- What it does: closes the middle of a lamp ring on a robot's side and hides two screw heads, 2.2 high and 15 either side of centre.
- Datum: the flat floor that it stands on.
- Around it: a fixed light ring with a 104.5 bore. The ring's inner wall starts 3.5 above the floor and its face is 11 above. Under that wall there is free room out to 107 across.
- The cap's face should stand clearly proud of the ring, by no more than 10.
- It goes on by hand and comes off without tools for service, but not from a knock in passing.
- Seen by the public, wiped clean, indoors. 3,000 a year.

With no tools allowed and a ledge already there, a snap fit under the light ring is the natural fixing. The cap is a moulded and painted ABS cup, 104 mm across and 19 mm high. It stands 8 mm proud of the ring, which gives fingers a rim to pull.

Three tongues are slit into the skirt, each 6 mm wide and 10.5 mm long. Their barbs stand out 0.75 mm and hook 0.5 mm under the ring's wall. A tongue about 1.8 mm thick bends over 7.7 mm, so the strain is 1.5 × 1.8 × 0.5 / 7.7² = 2.3%, acceptable for occasional removal. Both sides of the barb are ramps. I estimate 45 N to fit and 65 N to remove, still to be tested.

The barbs' crest is also the mould's parting line, so they need no slides.

The part in CadQuery (millimetres):

```python
"""Wheel cap."""

import math
import cadquery as cq

DRAFT = 1
CAP_D = 104
TUB_FLOOR_X = 228
CAP_FACE_X = 247
SIDES = (1, -1)


def turned(profile):
    """A solid about z from (radius, z) corners."""
    return cq.Workplane("XZ").polyline(profile).close().revolve(360, (0, 0, 0), (0, 1, 0))


CAP_RISE, CAP_CREST, BARB, TONGUE, SLIT = CAP_FACE_X - TUB_FLOOR_X, 2.8, 0.75, (6, 10.5), 1.6  # three tongues hook under the ring


def cap_body():
    r, top = CAP_D / 2, CAP_RISE
    return turned([(0, 0), (r - 0.2, 0), (r, CAP_CREST), (r - 0.2, top), (0, top)]).faces(">Z").edges().fillet(2.5)


def make_wheel_cap():
    """Stands on the flat floor, at z = 0, and hides the two screw heads. By estimate, its ramps let it go on with 45 N and come off with 65."""
    r, t, (wide, high) = CAP_D / 2, 2, TONGUE
    hook = [(r - 1, 0), (r - 0.2, 0), (r + BARB, CAP_CREST - 0.6), (r + BARB, CAP_CREST), (r - 0.1, CAP_CREST + 1.2), (r - 1, CAP_CREST + 1.2)]
    sector = cq.Workplane("XY").box(r + 1, wide - 0.6, high, centered=(False, True, False)).translate((-r - 1, 0, 0))
    barb = turned(hook).intersect(sector)

    cavity = turned([(0, 0), (r - 1.7, 0), (r - t - 0.1, CAP_RISE - t), (0, CAP_RISE - t)]).faces(">Z").edges().fillet(0.6)
    cap = cap_body().cut(cavity)

    foot = (SLIT + 0.4) / 2
    head = foot - high * math.tan(math.radians(DRAFT))
    slits = cq.Workplane("YZ")
    for s in SIDES:
        y = s * (wide + SLIT) / 2
        slits = slits.polyline([(y - foot, 0), (y + foot, 0), (y + head, high), (y - head, high)]).close()
    slits = slits.extrude(-CAP_D)

    for azimuth in (0, 120, 240):
        cap = cap.union(barb.rotate((0, 0, 0), (0, 0, 1), azimuth))
    for azimuth in (0, 120, 240):
        cap = cap.cut(slits.rotate((0, 0, 0), (0, 0, 1), azimuth))
    return cap


result = make_wheel_cap()
```
